Robot forearm, 300 a year. Origin: wrist centre; x forward, y across, z up; mm.
- Root, x −341: steel ring with 84 mm spigot, 3 high; nine M5 on 113, every 30° from −30° to 210° (0° = +y, 90° = up); 5 mm dowel 56.5 below the axis.
- Wrist body, 78 wide, bends about y; keep clear back to x −77.
- At −y: reducer, 63 mm body, 79 mm flange seated at y −57, eight M4 on 71.
- At +y: bearing 50 × 65 × 7, shoulder at y 46.5, snap ring outside, lip seal 50 × 63 × 5 inside.
- Two motors, 40 square, 97 long, lie across at x −105.5: one from y −57 at z 20.5, one from y 49 at z −20.5. Belts outside them run to the wrist axis. Each motor hangs on a plate that slides 3 mm along x to tighten its belt, held by two M4, 22 apart and 29 from the motor's axis toward the other motor.
- Motor cables come through the root.
- Zeroing notch in the top of the +y cheek, open to the wrist body: 5 wide, at x 0, floor at z 44.5. One key lies in it and in the wrist body's notch.
- Bending at the root 156 N m; IP65.

The forearm is a tube at one end and a fork full of drives at the other. Sand-cast A356 gives both in one hollow piece, with cores for the rooms and a pattern that 300 a year can pay for.

The neck is 96 mm outside and 84 inside at the root. 156 N m makes about 4 MPa there, so stiffness rules and not strength. Four flutes deepen to 5 mm toward the fork, and the bore narrows to 74 mm along with them, which keeps about 6 mm of wall.

The fork is 82 mm wide inside, 2 mm clear of the wrist body on either side. The motors lie in its closed root, one above the other. Each cheek is a tray for a belt, under a flat rim for a cover. Reducer body and seal both measure 63 mm, so the two cheeks are bored in line at one diameter. Two windows in the root's top let a motor be steadied while it is screwed down.

The part in CadQuery (millimetres):

```python
"""Forearm."""

import math
import cadquery as cq


def polar(r, angle):
    return r * math.cos(math.radians(angle)), r * math.sin(math.radians(angle))


def circle(pcd, count, start=0, step=None):
    """Places on a pitch circle."""
    return [polar(pcd / 2, start + k * (step or 360 / count)) for k in range(count)]


def corners(x, y, x0=0, y0=0):
    return [(x0 - x, y0 - y), (x0 + x, y0 - y), (x0 + x, y0 + y), (x0 - x, y0 + y)]


def oblong(x0, x1, y0, y1, r):
    return [(x0, y0, r), (x1, y0, r), (x1, y1, r), (x0, y1, r)]


FOREARM = 483
DRAFT = 1.2  # from the parting of each casting
WALL, THIN_WALL, STOCK = 7, 6, 2.5  # cast walls, and stock on machined faces
BLEND = 6  # where cast bodies meet
LEAD_IN = 0.5  # chamfer on pilots and seats
EDGE_BREAK = 0.4  # chamfer on the cut edges that a hand meets; before the fork's lid it is cut but not drawn
BEARING_PRESS = 0.02
SEAM = 1
PITCH = {3: 0.5, 4: 0.7, 5: 0.8, 6: 1, 8: 1.25, 36: 1.5}
CLEARANCE = {3: 3.4, 4: 4.5, 5: 5.5, 6: 6.6, 8: 9}
DRILL_POINT = 140
DOWEL_D, DOWEL_L = 5, 10
ZERO_W = 5
ZERO_DEPTH = 3
J5_GEAR_BODY_D = 63
HEAD_FRONT = 121
RING_T = 20
RING_SPIGOT_D = 84
RING_SPIGOT = 3
ROOT_SCREWS, ROOT_SCREW_SIZE = circle(113, 9, -30, 30), 5
ROOT_DOWEL = [polar(56.5, -90)]
ROOT_X = HEAD_FRONT + SEAM + RING_T - FOREARM
ROOT_D, ROOT_T, ROOT_COLLAR_R, ROOT_COLLAR, TUBE_R = 125, 12, 51.5, 4, 48
FLUTE_R, FLUTE_ANGLE, FLUTE_START, FLUTE_DEPTH = 17, 31, -316, 5
FORK_R, FORK_LENGTH, FORK_NEAR, FORK_FAR, FORK_GAP, FORK_THROAT, FORK_EDGE = 51, 108, 86, 75, 41, -77, 2
NOSE_BOSS_Y, NOSE_BOSS_R, NOSE_HOLE = 47, 10, (4, 6)  # the cheek's inner face cuts the boss to a D
COVER_EAR_AT = 45.5
COVER_SCREWS, COVER_SCREW_SIZE = [*corners(27, 41, -FORK_LENGTH / 2), (-FORK_LENGTH - COVER_EAR_AT, 0), (COVER_EAR_AT, 0)], 3
FORK_LID_X, FORK_LID_W, FORK_LID_HALF, FORK_LID_LAND, FORK_LID_DRAIN = -107, 29, 63, 5.5, 7
FORK_LID, FORK_LID_RECESS = (oblong(FORK_LID_X - FORK_LID_W / 2 - drain, FORK_LID_X + FORK_LID_W / 2 + play, -FORK_LID_HALF - play, FORK_LID_HALF + play, 5 + play)
                             for play, drain in ((0, 0), (0.5, FORK_LID_DRAIN)))  # the seat runs out behind the lid, so that it drains
FORK_LID_SEAT = 47.5
FORK_LID_THREAD = 8
FORK_LID_SCREWS, FORK_LID_SCREW_SIZE = [(FORK_LID_X, y) for y in (-57, 0, 57)], 3
FORK_WINDOWS = [oblong(FORK_LID[0][0] + FORK_LID_LAND, FORK_LID[1][0] - FORK_LID_LAND, *ends, 5) for ends in ((6, 38), (-46, -6))]  # through these the J5 motor is steadied while its plate is screwed down
TUBE_BORE, TRAY_R, MOTOR_ROOM_R, MOTOR_ROOM_TOP, NEAR_WEB, FAR_WEB, COVER_BOSS_R = (42, 37), 41, 45, 43.5, 57, 49, 4
WRIST_MOTOR_AT = (-105.5, 20.5)
MOTOR_WINDOW = (-138, -2)
LEAD_WINDOW = oblong(-145, -124, -15, 10, 5)  # a motor's power lead leaves its plug toward the forearm's axis, and follows it in through here
PLATE_SEAT, J5_SEAT_D = oblong(-130, -81, -19, 6, 6), 81
MOTOR_WAY = [(-128, -3, 4.2), (-82.5, -3, 4.2), (-82.5, 37.3, 4.2), (-85.8, 41.7, 4.2), (-128, 41.7, 9.5)]  # milled through each tray, clear of the plate over its whole travel
WRIST_PLATE_SCREWS, WRIST_PLATE_SCREW_SIZE = [(-11, -29), (11, -29)], 4  # from the motor's axis
J5_CASE_SCREWS, J5_CASE_SCREW_SIZE = circle(71, 8, 22.5), 4
SUPPORT_BEARING, SUPPORT_AT, SUPPORT_SHOULDER_D = (50, 65, 7), 46.5, J5_GEAR_BODY_D  # 6810; its shoulder is bored in line with the J5 reducer's seat
SUPPORT_BOSS = 54
SNAP_GROOVE_D = 66.2
SNAP_GROOVE = 1.6
SUPPORT_MOUTH, SUPPORT_MOUTH_D = 58, 72  # a tapered collar on the boss takes the ring's groove
WRIST_HALF = 39
WRIST_TOP = 47.5
J5_ZERO = (WRIST_HALF - 2.5, FORK_GAP + 4.5, WRIST_TOP - ZERO_DEPTH)
CENTRE = ((0, 0),)
NEAR = cq.Plane.named("XZ")  # looks toward -y: x forward, y up
FAR = cq.Plane((0, 0, 0), (1, 0, 0), (0, 1, 0))
FRONT = cq.Plane.named("YZ")
BACK = cq.Plane((0, 0, 0), (0, -1, 0), (-1, 0, 0))
UP = cq.Plane.named("XY")


def moved(plane, x=0, y=0, z=0):
    """The plane with its origin at that point of its own."""
    return cq.Plane(plane.toWorldCoords((x, y, z)), plane.xDir, plane.zDir)


def shifted(places, dx, dy):
    return [(x + dx, y + dy) for x, y in places]


def outline(points):
    """A sketch through (x, y) corners; a third number rounds that corner."""
    sketch = cq.Sketch().polygon([p[:2] for p in points + points[:1]])
    for x, y, r in (p for p in points if len(p) == 3):
        sketch = sketch.vertices(cq.selectors.NearestToPointSelector((x, y, 0))).fillet(r).reset()
    return sketch


def prism(points, z0, z1, plane=UP):
    """Extrudes a list of corners from one height of the plane to another."""
    return cq.Workplane(moved(plane, z=z0)).placeSketch(outline(points)).extrude(z1 - z0)


def turned(profile, plane=UP):
    """Revolves (radius, height) corners about the plane's z."""
    side = cq.Plane(plane.origin, plane.xDir, plane.yDir * -1)
    return cq.Workplane(side).placeSketch(outline(profile)).revolve(360, (0, 0, 0), (0, 1, 0))


def rounds(d, z0, z1, plane=UP, at=CENTRE):
    """Round bosses, or flat-bottomed holes, between two heights."""
    return cq.Workplane(moved(plane, z=z0)).pushPoints(at).circle(d / 2).extrude(z1 - z0)


def holes(profile, plane, at):
    """A revolved tool at each place."""
    tool = turned(profile).val()
    return cq.Workplane(obj=cq.Compound.makeCompound([tool.moved(cq.Location(moved(plane, x, y))) for x, y in at]))


def point(d):
    return d / 2 / math.tan(math.radians(DRILL_POINT / 2))


def drilled(d, depth, plane=UP, at=CENTRE):
    return holes([(0, 0), (d / 2, 0), (d / 2, -depth), (0, -depth - point(d))], plane, at)


def thread_depth(size):
    return 2.5 * size


def tapped(size, plane, at, depth=None):
    """Threads at their major diameter, with the drill's run three pitches further."""
    depth, core = depth or thread_depth(size), size - PITCH[size]
    floor = depth + 3 * PITCH[size]
    return holes([(0, 0), (size / 2, 0), (size / 2, -depth), (core / 2, -depth), (core / 2, -floor), (0, -floor - point(core))], plane, at)


def seat(d, depth, plane=UP, at=CENTRE):
    """A bored pilot or bearing seat with its lead-in."""
    return holes([(0, 0), (d / 2 + LEAD_IN, 0), (d / 2, -LEAD_IN), (d / 2, -depth), (0, -depth)], plane, at)


def dowel_fit(tight):
    return DOWEL_D + (-0.02 if tight else 0.03)


def reamed(d, depth, plane, at, drill):
    return holes([(0, 0), (d / 2, 0), (d / 2, -depth), (drill / 2, -depth), (drill / 2, -depth - 1), (0, -depth - 1 - point(drill))], plane, at)


def dowel_hole(plane, at, tight=False):
    """Reamed for half a dowel: pressed in one piece, sliding in the other."""
    return reamed(dowel_fit(tight), DOWEL_L / 2 + 1, plane, at, DOWEL_D - 0.2)


def break_mouths(d, plane, at=CENTRE):
    """Countersinks holes that lie open in the skin."""
    return holes([(0, 1), (d / 2 + EDGE_BREAK + 1, 1), (0, -d / 2 - EDGE_BREAK)], plane, at)


def fork_prism(r, z0, z1, plane=NEAR, taper=0):
    """The fork's side view, extruded from one height of the plane to another."""
    return (
        cq.Workplane(moved(plane, z=z0))
        .center(-FORK_LENGTH / 2, 0)
        .slot2D(FORK_LENGTH + 2 * r, 2 * r)
        .extrude(z1 - z0, taper=taper)
    )


NOSE = moved(FRONT, NOSE_BOSS_Y, 0, FORK_R + 0.5)

fork = (
    fork_prism(FORK_R, 0, FORK_NEAR, NEAR, DRAFT)
    .union(fork_prism(FORK_R, 0, FORK_FAR, FAR, DRAFT))
    .faces("|Y").edges().fillet(FORK_EDGE)
    .union(turned([(0, -9), (NOSE_BOSS_R + 5, -9), (NOSE_BOSS_R, 0), (0, 0)], NOSE))
    # the foot of the nose boss
    .edges(cq.selectors.BoxSelector((40, NOSE_BOSS_Y - 22, -22), (FORK_R + 0.4, NOSE_BOSS_Y + 22, 22), boundingbox=True))
    .fillet(FORK_EDGE)
)

bolted, run = ROOT_X + ROOT_T, -FORK_LENGTH - FORK_R - FLUTE_START
skin = (
    turned([(0, ROOT_X), (ROOT_D / 2, ROOT_X), (ROOT_D / 2, bolted), (ROOT_COLLAR_R, bolted), (ROOT_COLLAR_R, bolted + ROOT_COLLAR), (TUBE_R, bolted + ROOT_COLLAR + 3, 6),
            (TUBE_R, -FORK_LENGTH - WALL), (0, -FORK_LENGTH - WALL)], FRONT)
    .edges(cq.selectors.RadiusNthSelector(-1)).chamfer(EDGE_BREAK)
    .union(fork)
    # where the tube runs into the fork
    .edges(cq.selectors.BoxSelector((-FORK_LENGTH - FORK_R - 6, -60, -60), (-FORK_LENGTH - WALL, 60, 60), boundingbox=True))
    .fillet(BLEND)
)
fork_clearance = fork_prism(FORK_R + 2.5, -FORK_FAR, FORK_NEAR)
for angle in (FLUTE_ANGLE, -FLUTE_ANGLE, 180 + FLUTE_ANGLE, 180 - FLUTE_ANGLE):
    flute = cq.Plane((FLUTE_START, *polar(TUBE_R + FLUTE_R, angle)), normal=(run, *polar(-FLUTE_DEPTH, angle)))
    skin = skin.cut(rounds(2 * FLUTE_R, -3, run + FORK_R + 10, flute).cut(fork_clearance))


SIDES = ((NEAR, NEAR_WEB, FORK_NEAR), (FAR, FAR_WEB, FORK_FAR))  # each cheek's plane, web and rim


def tray(z0, z1, plane):
    return fork_prism(TRAY_R, z0, z1, plane).cut(rounds(2 * COVER_BOSS_R, z0, z1, plane, COVER_SCREWS))


def root_room(x0, y0, z0, z1, plane):
    """The motors' room in the fork's root, in front of x0 and above y0."""
    return fork_prism(MOTOR_ROOM_R, z0, z1, plane).intersect(
        prism(oblong(x0, FORK_THROAT - THIN_WALL, y0, MOTOR_ROOM_TOP, 2), z0, z1, plane)
    )


pilot = RING_SPIGOT_D / 2 - STOCK
room = turned([(0, ROOT_X), (pilot, ROOT_X), (pilot, ROOT_X + 8), (TUBE_BORE[0], ROOT_X + 24, 8), (TUBE_BORE[1], 1 - FORK_LENGTH - MOTOR_ROOM_R), (TUBE_BORE[1], -FORK_LENGTH), (0, -FORK_LENGTH)], FRONT)
room = room.union(root_room(-2 * FORK_LENGTH, -FORK_R, WALL - FAR_WEB, NEAR_WEB - WALL, NEAR))
for plane, web, rim in SIDES:
    room = (
        room.union(tray(web + STOCK, rim, plane))
        .union(root_room(*MOTOR_WINDOW, 0, web + STOCK, plane))
        .union(prism(LEAD_WINDOW, 0, web + STOCK, plane))
    )
room = (
    room.cut(rounds(2 * TRAY_R + 2, FAR_WEB, SUPPORT_BOSS, FAR))
    .cut(turned([(0, SUPPORT_BOSS), (TRAY_R - 2, SUPPORT_BOSS), (SUPPORT_MOUTH_D / 2, SUPPORT_MOUTH), (0, SUPPORT_MOUTH)], FAR))
    .union(prism(oblong(FORK_THROAT, 2 * FORK_R, -FORK_GAP, FORK_GAP, 3), -FORK_R - 1, FORK_R + 1))
    .union(rounds(J5_GEAR_BODY_D - 2 * STOCK, 0, FORK_NEAR, NEAR))
    .union(rounds(SUPPORT_SHOULDER_D - 2 * STOCK, 0, FORK_FAR, FAR))
)


ROOT_FACE = moved(BACK, z=-ROOT_X)
WRIST_PLATE_HOLES = shifted(WRIST_PLATE_SCREWS, *WRIST_MOTOR_AT)
SUPPORT_END = SUPPORT_AT + SUPPORT_BEARING[2]

forearm = (
    skin.cut(room)
    .cut(seat(RING_SPIGOT_D, RING_SPIGOT + 1, ROOT_FACE))
    .cut(rounds(CLEARANCE[ROOT_SCREW_SIZE], 0, -ROOT_T, ROOT_FACE, ROOT_SCREWS))
    .cut(dowel_hole(ROOT_FACE, [(-x, y) for x, y in ROOT_DOWEL]))
)
for plane, web, rim in SIDES:
    forearm = (
        forearm.cut(prism(PLATE_SEAT, web, web + STOCK, plane))
        .cut(prism(MOTOR_WAY, web, rim, plane))
        .cut(tapped(WRIST_PLATE_SCREW_SIZE, moved(plane, z=web), WRIST_PLATE_HOLES, WALL + 2))
        .cut(tapped(COVER_SCREW_SIZE, moved(plane, z=rim), COVER_SCREWS))
    )
forearm = (
    forearm.cut(rounds(J5_SEAT_D, NEAR_WEB, NEAR_WEB + STOCK, NEAR))
    .cut(seat(J5_GEAR_BODY_D, NEAR_WEB, moved(NEAR, z=NEAR_WEB)))
    .cut(tapped(J5_CASE_SCREW_SIZE, moved(NEAR, z=NEAR_WEB), J5_CASE_SCREWS))
    .cut(seat(SUPPORT_BEARING[1] - BEARING_PRESS, SUPPORT_MOUTH - SUPPORT_AT, moved(FAR, z=SUPPORT_MOUTH)))
    .cut(rounds(SUPPORT_SHOULDER_D, 0, SUPPORT_AT, FAR))
    .cut(rounds(SNAP_GROOVE_D, SUPPORT_END, SUPPORT_END + SNAP_GROOVE, FAR))
    .cut(prism(FORK_LID_RECESS, FORK_LID_SEAT, FORK_R + 1))
)
for window in FORK_WINDOWS:
    forearm = forearm.cut(prism(window, MOTOR_ROOM_TOP - 0.5, FORK_R))
j5_notch = (
    cq.Workplane(moved(UP, z=J5_ZERO[2]))
    .center(0, (J5_ZERO[0] + J5_ZERO[1]) / 2)
    .slot2D(J5_ZERO[1] - J5_ZERO[0] + ZERO_W, ZERO_W, 90)
    .extrude(FORK_R - J5_ZERO[2])
)
forearm = (
    forearm.cut(tapped(FORK_LID_SCREW_SIZE, moved(UP, z=FORK_LID_SEAT), FORK_LID_SCREWS, FORK_LID_THREAD))
    .cut(drilled(*NOSE_HOLE, NOSE))
    .cut(break_mouths(NOSE_HOLE[0], NOSE))
    .cut(j5_notch)
)

result = forearm
```
